- Closes a hose holder on the elbow of a robot arm, so that the hose follows the arm without slipping.
- Datum: the hose's axis along z, with y pointing away from the arm.
- Hose: 24 mm outside, flexible.
- The fixed half of the holder ends in a flat face at y = -0.3 mm, 48 mm wide and 40 mm long, with half a round channel of 24.2 mm. It has M3 threaded inserts, 5 mm long, at x = ±17.5 mm, halfway along.
- Load: up to 100 N along or across the hose, while the elbow moves.
- It is opened whenever the hose is changed, with the arm in place and access only from +y.
- Seen by patients and wiped daily. 60 pieces a year.

The two halves hold the hose sideways, and two rings on the hose hold it lengthwise. The cap's flat face lies at y = 0.3 mm, which leaves a 0.6 mm gap to the fixed half. Its channel is 24.2 mm across: the screws take up 0.2 mm of play and then press on the hose.

That leaves only 0.4 mm of squeeze before the halves meet, and extruded hose of this size can vary by 0.5 mm either way. A thin hose is then not gripped at all, so squeezing alone would not hold the 100 N along the hose. The hose's designer is therefore asked for two split rings of PA12, 10 mm long and 26 mm outside, bonded on the hose 40.5 mm apart before it is fitted. The holder lies between them. They overlap the edge of its channel by 0.9 mm and take the pull in both directions. At 100 N a bond carries 100 / (π × 24 × 10) = 0.13 MPa, which is little for a flexible adhesive. The hold along the hose depends on these rings, so every spare hose needs them too.

Sixty pieces do not pay for a mould, so it is printed in PA12, which is tough enough for repeated opening.

The block matches the holder, 48 by 40 mm, with 12 mm corners and 2 mm edge rounding for wiping. It is 4.9 mm thick over the hose. Two 3.4 mm holes at x = ±17.5 take M3 × 10 screws from outside. Their heads sink into 6 mm counterbores down to y = 6, so about 3.7 mm of thread engages the inserts.

A tab stands 6 mm beyond one end, over one of the rings. A flat underside, 13.5 mm from the axis, would come down to 12.9 mm when the halves meet, and could press on the ring, whose radius is 13 mm. So it is hollowed to 14 mm, which leaves 0.4 mm over the ring and 3.5 mm of tab. A slot 2.5 mm wide runs along the back. Over the channel, at least 3.6 mm of material remains under the slot.

The part in FreeCAD (millimetres):

```python
"""Hose holder cap."""

import FreeCAD as App
import Part
from FreeCAD import Vector

HOSE_D = 24
CLAMP_GAP = 0.6
HOLDER_H = 40
HOLDER_W = 48
HOLDER_SCREW = 17.5
HOLDER_TAB = (22, 4, 6)
HOLDER_SLOT = (2.5, 2.5)
HOLDER_SLOT_X = -6
RING_ROOM = 28  # for the 26 mm stop ring on the hose, under the tab
TO_Y = App.Rotation(Vector(1, 0, 0), -90)


def rod(d, z0, z1):
    """A round boss or a bore, along z."""
    return Part.makeCylinder(d / 2, z1 - z0, Vector(0, 0, z0))


def block(x0, x1, y0, y1, z0, z1):
    return Part.makeBox(x1 - x0, y1 - y0, z1 - z0, Vector(x0, y0, z0))


def slab(x, y, r, z0, z1, at=(0, 0)):
    """A block with round upright corners."""
    cx, cy = at
    body = block(cx - x / 2, cx + x / 2, cy - y / 2, cy + y / 2, z0, z1)
    upright = [e for e in body.Edges if e.BoundBox.ZLength > (z1 - z0) / 2]
    return body.makeFillet(r, upright)


def holder_block(y0, y1):
    holder = slab(HOLDER_W, HOSE_D + 10, 12, -HOLDER_H / 2, HOLDER_H / 2)
    rims = [e for e in holder.Edges if e.BoundBox.ZLength < 0.01]
    holder = holder.makeFillet(2, rims)
    return holder.common(block(-HOLDER_W, HOLDER_W, y0, y1, -HOLDER_H, HOLDER_H))


cap = holder_block(CLAMP_GAP / 2, HOSE_D)
tab = slab(*HOLDER_TAB[:2], 1.5, 0, HOLDER_H / 2 + HOLDER_TAB[2], at=(0, HOSE_D / 2 + 5 - HOLDER_TAB[1] / 2 + 0.5))
cap = cap.fuse(tab).removeSplitter()
cap = cap.cut(rod(HOSE_D + 0.2, -HOLDER_H, HOLDER_H))
cap = cap.cut(rod(RING_ROOM, HOLDER_H / 2, HOLDER_H))

slot_y = HOSE_D / 2 + 5.5
cap = cap.cut(block(
    HOLDER_SLOT_X - HOLDER_SLOT[0] / 2, HOLDER_SLOT_X + HOLDER_SLOT[0] / 2,
    slot_y - HOLDER_SLOT[1], slot_y + HOLDER_SLOT[1],
    -HOLDER_H, HOLDER_H,
))

for x in (-HOLDER_SCREW, HOLDER_SCREW):
    place = App.Placement(Vector(x, 0, 0), TO_Y).toMatrix()
    cap = cap.cut(rod(3.4, 0, 6).transformed(place))
    cap = cap.cut(rod(6, 6, HOSE_D).transformed(place))

result = cap.removeSplitter()
Part.show(result)
```
